- The job: join a lift's ball nut to the carriage that it raises.
- Datum: the screw's axis and the upper face of the nut's flange.
- Ball nut: body 40 mm across, standing 73 mm up from the flange. The flange is 62 across with six clearance holes for M6 on a 51 circle, at 0° and ±45° from the line to the carriage and the same on the far side.
- Carriage: a vertical milled face 38.1 mm from the axis, with four M8 threads at 31 mm to either side, 10 and 30 mm above the datum.
- Load: 1.3 kN of weight, and up to 8.5 kN of thrust when the drive peaks.
- The mast's uprights stand 94 mm to either side.
- Dry, indoors, lightly greased. Yearly need: 100.

The thrust acts 38.1 mm from the carriage, so the bracket bears 8.5 kN × 0.038 m = 324 N m at the drive's peak. A solid block takes that with no weld to distort. At 100 a year it is milled from 6061 flat bar in three set-ups.

The block is 84 mm wide, 40 high and 73.1 deep. It sits on top of the nut's flange, so the load's weight presses the two together and the six M6 screws are pulled only when the drive pushes down. Their threads are 16 mm deep.

Four 9 mm holes run through the whole depth to the carriage's threads. The pair farther from the edge on which the block would tilt has a lever of 30 mm, so each screw sees at most 324 / (2 × 0.030) = 5.4 kN. About 6.4 mm of metal stays between these holes and the nut's bore. The bore is 40.1 mm with a lead-in at the flange's side, so the nut enters easily.

The model, in CadQuery:

```python
"""Nut bracket."""

import math
import cadquery as cq

PITCH = {3: 0.5, 4: 0.7, 5: 0.8, 6: 1, 8: 1.25, 10: 1.5, 12: 1.75, 16: 2}
CLEARANCE = {3: 3.4, 4: 4.5, 5: 5.5, 6: 6.6, 8: 9, 10: 11, 12: 13.5, 16: 17.5}
LEAD_IN = 0.6
COLUMN = 177.8
CARRIAGE_T = 18
CARRIAGE_X = -COLUMN / 2 - CARRIAGE_T
SCREW_X = -145
NUT_D = 40
NUT_CIRCLE = 51
BRACKET_W, BRACKET_H, BRACKET_X0, BRACKET_SCREWS = 84, 40, -180, (62, 20)


def polar(r, angle):
    return r * math.cos(math.radians(angle)), r * math.sin(math.radians(angle))


def tapped(m, spots, length):
    """Blind tapped holes, drilled three pitches deeper than the thread."""
    pitch = PITCH[m]
    thread = cq.Workplane("XY").pushPoints(spots).circle(m / 2).extrude(length)
    core = cq.Workplane("XY").pushPoints(spots).circle((m - pitch) / 2).extrude(length + 3 * pitch)
    return thread.union(core)


nut_spots = [polar(NUT_CIRCLE / 2, side + angle) for side in (0, 180) for angle in (-45, 0, 45)]
length = CARRIAGE_X - BRACKET_X0

screw_holes = (
    cq.Workplane("YZ", origin=(BRACKET_X0 - SCREW_X, 0, BRACKET_H / 2))
    .rarray(*BRACKET_SCREWS, 2, 2)
    .circle(CLEARANCE[8] / 2)
    .extrude(length)
)

bracket = (
    cq.Workplane("XY")
    .box(length, BRACKET_W, BRACKET_H, centered=(False, True, False))
    .translate((BRACKET_X0 - SCREW_X, 0, 0))
    .cut(cq.Workplane("XY").circle((NUT_D + 0.1) / 2).extrude(BRACKET_H))
    .faces("<Z").edges("%CIRCLE").chamfer(LEAD_IN)
    .cut(tapped(6, nut_spots, 16))
    .cut(screw_holes)
)

result = bracket
```
